Each end of a positioner's strut tilts two ways on two unbroken pins at right angles, and this part joins them. The plate pin is Ø4 and the strut pin Ø3; their axes may pass up to 5 mm apart. Each pin runs in two caged needle sets 3.8 mm long, of 6 mm outside diameter on the plate pin and 5 mm on the strut pin, which roll directly on this part. The plate pin's joint sits in a 16.2 mm slot, and at each end needs 1 mm for a ring of balls on a 7.5 mm circle and 1 mm for a collar. Along the strut pin there is 13 mm between two bushes, less a 0.5 mm washer at each end. The strut's peak force is 150 N, with up to 82 N of it along the plate pin. The joint is greased and open to room air. Make 3,600 a year.

Needles and balls roll directly on this piece, so it must be as hard as a bearing ring. It is stainless 440C, milled and bored, then hardened to 58 to 60 HRC. Raceways need at least 58, and stainless 420 reaches only 50 to 55. At 82 N the sixteen 1 mm balls press on a flat thrust face with about 3,700 MPa, close to the 4,200 that a fully hard raceway bears, and a softer face of 420 would dent. The four raceways and the two thrust faces are ground last.

It is two short barrels at right angles with a block between them. The plate barrel is Ø9.5 x 12.1, which fills the slot less balls, collars and 0.1 mm of play. The strut barrel is Ø8 x 12. Walls over the raceways are 1.75 and 1.5 mm.

The axes lie 4.5 mm apart. Full-length raceways would need 3 + 2.5 = 5.5 mm and would break into each other. So each bore narrows in the middle to 0.3 mm over its pin, and 4.5 − 2.15 − 1.65 leaves 0.7 mm of steel where they cross. The raceways sit only at the ends, where the needles are, and can be bored and ground from outside.

The part in FreeCAD (millimetres):

```python
"""Joint cross, in stainless 440C at 58 to 60 HRC. The plate pin runs along y through the origin, the strut pin along x above it."""

import FreeCAD as App
import Part
from FreeCAD import Vector

OFFSET = 4.5  # between the two pins of a cardan joint
BREAK = 0.3  # lead-in and edge chamfers
SLOT_W = 16.2
PLATE_PIN_D = 4
THRUST_BALL_D = 1
THRUST_T = 1
SLOT_PLAY = 0.1
PLATE_BARREL_D, PLATE_BARREL_L = 9.5, SLOT_W - SLOT_PLAY - 2 * (THRUST_T + THRUST_BALL_D)
STRUT_BARREL_D, STRUT_BARREL_L = 8, 12
STRUT_PIN_D = 3
NEEDLE_D, NEEDLE_L, NEEDLE_END_PLAY, PIN_ROOM = 1, 3.8, 0.1, 0.3


def turned(contour, place):
    """A solid turned piece; the contour's points (diameter, z) run upward, with its two ends on the end faces."""
    points = [Vector(d / 2, 0, z) for d, z in contour]
    points = [Vector(0, 0, contour[0][1])] + points + [Vector(0, 0, contour[-1][1])]
    section = Part.Face(Part.makePolygon(points + points[:1]))
    piece = section.revolve(Vector(0, 0, 0), Vector(0, 0, 1), 360)
    return piece.transformed(place.toMatrix())


def barrel(d, length):
    """A barrel's outer contour, with chamfers."""
    end = length / 2
    return [(d - 2 * BREAK, -end), (d, -end + BREAK), (d, end - BREAK), (d - 2 * BREAK, end)]


def needle_bore(pin, length):
    """A barrel's bore: a raceway at each end, and room for the pin between them. The end chamfers open outward."""
    race, end = pin + 2 * NEEDLE_D, length / 2
    land = end - NEEDLE_L - NEEDLE_END_PLAY
    upper = [(pin + PIN_ROOM, land), (race, land), (race, end - BREAK), (race + 2 * BREAK, end)]
    return [(d, -z) for d, z in reversed(upper)] + upper


PLATE_BORE = needle_bore(PLATE_PIN_D, PLATE_BARREL_L)
STRUT_BORE = needle_bore(STRUT_PIN_D, STRUT_BARREL_L)

plate = App.Placement(Vector(0, 0, 0), App.Rotation(Vector(1, 0, 0), 90))
strut = App.Placement(Vector(0, 0, OFFSET), App.Rotation(Vector(0, 1, 0), 90))

cross = turned(barrel(PLATE_BARREL_D, PLATE_BARREL_L), plate)
cross = cross.fuse(turned(barrel(STRUT_BARREL_D, STRUT_BARREL_L), strut)).removeSplitter()
block = Part.makeBox(PLATE_BARREL_D, STRUT_BARREL_D, OFFSET, Vector(-PLATE_BARREL_D / 2, -STRUT_BARREL_D / 2, 0))
cross = cross.fuse(block).removeSplitter()
for place, bore in ((plate, PLATE_BORE), (strut, STRUT_BORE)):
    cross = cross.cut(turned(bore, place))

result = cross
Part.show(result)
```
